We need the piece that holds a small air gripper in a robot's tool clamp and brings in its air. Take the centre of the gripper body's underside as datum, with distances downwards.

- Robot: a 20 mm split clamp, 25 mm wide; or an M17×1 thread at the far end. A G1/8 fitting screws 7 mm into that end.
- Body: underside 35 × 25 mm, with M3 threads on 28 × 18 mm centres, 8.5 mm deep, for M3×12 screws. A central recess, 9 mm across and 2.65 mm deep, has a 1.5 mm air inlet in its floor. A 6 × 1.5 mm O-ring lies there and needs 1.15 mm of height.
- Room: 55 mm below the datum.
- Loads: 8 bar, and a 150 N sideways knock 76 mm above the datum.

We build 1,000 a year.

The clamp wants a true cylinder and the body wants a rectangular flange, so I turn the piece from 6061 bar and mill the flange afterwards. Anodising protects it.

The flange is 5 mm thick, which leaves 7 mm of an M3×12 screw in the body. A 1.5 mm spigot centres the joint and leaves the O-ring its 1.15 mm. The screws' heads stand 3 mm below the flange, and about 31 mm of plain shank below them takes the clamp.

Air enters the G1/8 thread, runs up an 8.8 mm drilling and leaves through a 5 mm passage, far wider than the 1.5 mm inlet.

The weakest place is the relief behind the M17 thread, 15.5 mm outside over the 9.7 mm port. Held by that thread, a 150 N knock acts about 116 mm away and gives 17,400 / 309 = 56 MPa, well below the yield of 6061-T6.

The model, in build123d:

```python
"""Shank. z runs upwards from the port's face; the brief's datum, the body's underside, lies at z = 48."""

from math import radians, tan
from build123d import *

shank_d, shank_play, shank_len, shank_chamfer = 20, 0.03, 43, 0.5  # 20 h9, for the split clamps of end-of-arm tooling
thread_d = 17
thread_len = 6.8
thread_chamfer = 0.6
relief_d, relief_from, shoulder_z = 15.5, 7.3, 8.6
flange_t, flange_chamfer = 5, 0.5
undercut_len, undercut_depth, undercut_angle = 1.9, 0.3, 15
port_d = 9.728
port_depth = 8
port_drill, port_drill_depth, passage_d = 8.8, 40, 5
spigot_d, spigot_h, spigot_play = 9, 1.5, 0.1  # pilots the body and backs the O-ring
screw_clear = 3.4
screw_dx = 28
screw_dy = 18
lead_in = 0.3  # on the spigot's end and the port's mouth
body_w = 35
body_t = 25
corner_r = 1.5
base_z = shank_len + flange_t
ON_BASE = (Align.CENTER, Align.CENTER, Align.MIN)


def drilled(d, depth, angle=140):
    """The room that a drill leaves under z = 0, with its point."""
    with BuildPart() as hole:
        with BuildSketch(Plane.XZ):
            Polygon((0, 0), (0, -depth - d / 2 / tan(radians(angle / 2))), (d / 2, -depth), (d / 2, 0), align=None)
        revolve(axis=Axis.Z)
    return hole.part


def shank_profile():
    """Radius and height of the turned outside, from the port's face to the flange."""
    r, undercut_z = (shank_d - shank_play) / 2, shank_len - undercut_len
    return [(thread_d / 2 - thread_chamfer, 0), (thread_d / 2, thread_chamfer), (thread_d / 2, thread_len),
            (relief_d / 2, relief_from), (relief_d / 2, shoulder_z), (r - shank_chamfer, shoulder_z),
            (r, shoulder_z + shank_chamfer), (r, undercut_z),
            (r - undercut_depth, undercut_z + undercut_depth / tan(radians(undercut_angle))), (r - undercut_depth, shank_len)]


with BuildPart() as shank:
    with BuildSketch(Plane.XY.offset(shank_len)):
        RectangleRounded(body_w, body_t, corner_r)
    extrude(amount=flange_t)
    chamfer(shank.edges().group_by(Axis.Z)[0], flange_chamfer)
    with BuildSketch(Plane.XZ):
        Polygon((0, 0), *shank_profile(), (0, shank_len), align=None)
    revolve(axis=Axis.Z)
    with Locations((0, 0, base_z)):
        Cylinder((spigot_d - spigot_play) / 2, spigot_h, align=ON_BASE)
    chamfer(shank.edges().group_by(Axis.Z)[-1], lead_in)
    with Locations((0, 0, base_z)):
        with GridLocations(screw_dx, screw_dy, 2, 2):
            Hole(screw_clear / 2, flange_t)
    with Locations(Plane.XY.reverse()):
        CounterSinkHole(port_d / 2, port_d / 2 + lead_in, port_depth, 90)
        add(drilled(port_drill, port_drill_depth), mode=Mode.SUBTRACT)
        Hole(passage_d / 2, base_z + spigot_h)

result = shank.part
```
